The lower case of a drone's slide-in battery holds a 51 x 24.5 x 11.7 mm pouch cell from 8.9 mm behind the nose, its long edges rounded to 2 mm and its tabs running forward to the board 10 mm above the rails, and an upright 24.4 x 12.4 x 1 mm board, its lower corners cut off by 1.2 mm at 45 degrees, from 5.1 to 6.1 mm, with two forward sockets already soldered on: 8.94 x 3.26 mm centred 4.5 mm above the bay's rails and 9.2 x 4.6 mm at 8.8 mm. It slides nose first onto rails 18 mm apart in a bay 27.6 mm wide at rail height and 1 degree wider a side upward, under a roof 15.1 mm above the rails, against stops 10.7 to 11.8 mm off centre, past ledges 32.8 to 42.8 mm behind the nose that rise outward at 45 degrees from 11.9 mm off centre, and a 1 mm lid closes it 13.85 mm up, with a tongue 0.8 mm deep inside the walls beside and behind the cell and a lug that fills the nose's opening down to 11.4 mm. Only its last 14 mm stick out for a thumb; it must refuse to enter turned over or back first, and 100,000 are needed a year.

ABS, moulded with 1 mm walls, keeps the case light and welds to a lid of the same plastic.

The tray is 61.5 mm long and 27.5 mm wide at its rim, with about 0.3 mm a side in the bay. Its lower edges are bevelled at 45 degrees from the nose to just past the ledges and are square behind. Back first, the square part strikes the ledges; turned over, the lid's edges do. The nose ramps up 1.7 mm over 4.3 mm to find the rails.

The socket openings run up to the rim. The board drops in with its sockets on, and the mould needs no slide. Guides on both sides hold the board in a 1.3 mm slot. Behind it a 0.9 mm partition gives the cell a flat stop and keeps the board's heat off it; 0.7 mm between the two takes a squeezed pad.

Three ribs, 0.5 mm high, cross the underside near the tail. They stay outside the bay, where a thumb draws the pack out.

The part in CadQuery (millimetres):

```python
"""Battery tray. Its nose points to -y and lies at y = -18.3; the tops of the bay's rails lie at z = 2.9."""

import math
import cadquery as cq

DRAFT = 1
RIB = 1.1
BELLY_END_Y = 29
BAY_Z = 2.9
RAIL_X = 9
PACK_Y, PACK_L, PACK_X, PACK_H, PACK_T, PACK_R = -18.3, 61.5, 13.75, 14.85, 1, 2.2
PACK_RIM_Z = BAY_Z + PACK_H - PACK_T
PACK_NOSE_L, PACK_NOSE_RISE, GRIPS, GRIP_PITCH, GRIP_H = 4.3, 1.7, 3, 2.6, 0.5
KEY_X = 11.6
KEY_Y = BELLY_END_Y - 4.5
PACK_BOARD_Y = -12.2
PACK_BOARD_W = 24.4
PACK_BOARD_T = 1
PARTITION_Y, PARTITION_T, PARTITION_Z = -11, 0.9, 12.6  # between board and cell
POWER_Z = 11.7
POWER_W = 9.2
POWER_H = 4.6
USB_Z = 7.4
USB_W = 8.94
USB_H = 3.26


def block(x0, x1, y0, y1, tip_z, root_z, angle=0.5):
    """A rib or pad of that size at its tip, drafted out toward its root."""
    growth = 2 * abs(root_z - tip_z) * math.tan(math.radians(angle))
    return (
        cq.Workplane("XY", origin=((x0 + x1) / 2, (y0 + y1) / 2, root_z))
        .rect(abs(x1 - x0) + growth, abs(y1 - y0) + growth)
        .extrude(tip_z - root_z, taper=angle)
    )


def slab_x(points, half):
    """The outline (y, z), extruded that far to both sides."""
    return cq.Workplane("YZ").polyline(points).close().extrude(half, both=True)


def key_bevels(x, y0, y1):
    """What lies outside a 45 degree bevel along each lower edge of the pack, which meets its underside at that x."""
    return (
        cq.Workplane("XZ", origin=(0, y1, 0))
        .polyline([(x - 2, BAY_Z - 2), (x + 5, BAY_Z - 2), (x + 5, BAY_Z + 5)])
        .close()
        .extrude(y1 - y0)
        .mirror("YZ", union=True)
    )


def pack_plan(inset=0.0):
    return cq.Sketch().rect(2 * (PACK_X - inset), PACK_L - 2 * inset).vertices().fillet(PACK_R - inset)


def socket_notches():
    sockets = [(USB_W / 2 + 0.2, USB_Z - USB_H / 2 - 0.2), (POWER_W / 2 + 0.3, POWER_Z - POWER_H / 2 - 0.3)]
    return [block(-half, half, PACK_Y - 1, PACK_Y + 2, sill, PACK_RIM_Z + 1) for half, sill in sockets]


def pack_tub(inset=0.0):
    """The tray's outside, or what lies that far inside it: a nose that ramps up, and lower edges bevelled as far as they pass the bay's ledges."""
    floor, ramp_y = BAY_Z + inset, PACK_Y + PACK_NOSE_L
    tub = (
        cq.Workplane("XY", origin=(0, PACK_Y + PACK_L / 2, PACK_RIM_Z))
        .placeSketch(pack_plan(inset))
        .extrude(floor - PACK_RIM_Z, taper=DRAFT)
    )
    if not inset:
        tub = tub.faces("<Z").edges().chamfer(0.4)
    ramp = [
        (ramp_y + PACK_NOSE_L, floor - PACK_NOSE_RISE),
        (PACK_Y - PACK_NOSE_L, floor + 2 * PACK_NOSE_RISE),
        (PACK_Y - PACK_NOSE_L, floor - PACK_NOSE_RISE),
    ]
    return tub.cut(slab_x(ramp, PACK_X + 1)).cut(key_bevels(KEY_X - 1.3 * inset, PACK_Y - 1, KEY_Y + 1 + inset))


guide_x, front_guide_y = PACK_BOARD_W / 2 - 0.6, PACK_BOARD_Y - PACK_BOARD_T - 0.15
room = pack_tub(PACK_T)
room = room.cut(block(-PACK_X, PACK_X, PARTITION_Y, PARTITION_Y + PARTITION_T, PARTITION_Z, BAY_Z))  # the cell's flat stop, which also keeps the board's heat off it
for x in (-1, 1):  # guides of the board
    for y0, y1 in ((front_guide_y - RIB, front_guide_y), (PACK_BOARD_Y + 0.15, PARTITION_Y + 0.2)):
        room = room.cut(block(x * guide_x, x * PACK_X, y0, y1, PARTITION_Z, BAY_Z))

tray = pack_tub().cut(room)
for notch in socket_notches():
    tray = tray.cut(notch)
for i in range(GRIPS):  # ribs by which a thumb draws it out
    y = PACK_Y + PACK_L - 2 * GRIP_PITCH + (i - (GRIPS - 1) / 2) * GRIP_PITCH
    tray = tray.union(block(-RAIL_X, RAIL_X, y - RIB / 2, y + RIB / 2, BAY_Z - GRIP_H, BAY_Z + 0.1, angle=10))

result = tray
```
